A drinks machine carries stacks of cup lids on its front, and this is the tube for the 118 mm ones. Staff drop a stack in at the top and pull single lids out at the bottom, where a separate collar takes the tube's lowest 27 mm.

The tube stands against a holder plate on a sheet-metal cover that leans 11 degrees. The cover has two M4 nuts behind it, on the tube's centre line, 147 and 297 mm below the tube's mouth. A screwdriver has to reach the screws from the front. Staff should see from a step away how many lids are left.

The next tube's axis is 145 mm to the side. Aim for about 380 mm of stack. The load is a few newtons of lids, plus knocks. We need 6,000 a year.

One constant section, 6,000 times a year, is a case for extrusion: the tube is sawn to length, and its openings are routed. The material is ABS, which takes knocks and can be cemented into the collar.

The tube is 134 mm outside with a 3 mm wall. That leaves 5 mm round a 118 mm lid, so a stack drops freely, and 11 mm to a neighbour of the same size. Its length is 412 mm, of which 385 stays above the collar.

Two slots in the front, each 25 × 150 mm with round ends, show how full the tube is. They also let a screwdriver through to the 4.5 mm holes in the back wall, at 147 and 297 mm. Two slots with 27 mm of wall between them keep the tube stiffer than one long slot would. The lower slot ends 19 mm above the collar, so the cemented joint has a full ring.

CAD program (FreeCAD, mm):

```python
"""Large lid tube. From the middle of its mouth."""

import FreeCAD as App
import Part
from FreeCAD import Vector

WALL = 3
CLEAR = 4.5
LARGE = 134
TUBE_LENGTH = 412
SLOT_WIDTH, SLOT_LENGTH, SLOT_DEPTHS = 25, 150, (114, 291)
TUBE_HOLES = (147, 297)  # reached through the slots

d = LARGE


def make_slot(depth):
    r = SLOT_WIDTH / 2
    top = -depth + SLOT_LENGTH / 2
    bottom = -depth - SLOT_LENGTH / 2
    a = Vector(-r, 0, bottom + r)
    b = Vector(r, 0, bottom + r)
    c = Vector(r, 0, top - r)
    e = Vector(-r, 0, top - r)
    wire = Part.Wire([
        Part.Arc(a, Vector(0, 0, bottom), b).toShape(),
        Part.LineSegment(b, c).toShape(),
        Part.Arc(c, Vector(0, 0, top), e).toShape(),
        Part.LineSegment(e, a).toShape(),
    ])
    return Part.Face(wire).extrude(Vector(0, -d, 0))


base = Vector(0, 0, -TUBE_LENGTH)
tube = Part.makeCylinder(d / 2, TUBE_LENGTH, base).cut(
    Part.makeCylinder(d / 2 - WALL, TUBE_LENGTH, base)
)

slots = [make_slot(depth) for depth in SLOT_DEPTHS]

holes = [
    Part.makeCylinder(CLEAR / 2, 4, Vector(0, d / 2, -depth), Vector(0, -1, 0))
    for depth in TUBE_HOLES
]

result = tube
for tool in slots + holes:
    result = result.cut(tool)

Part.show(result)
```
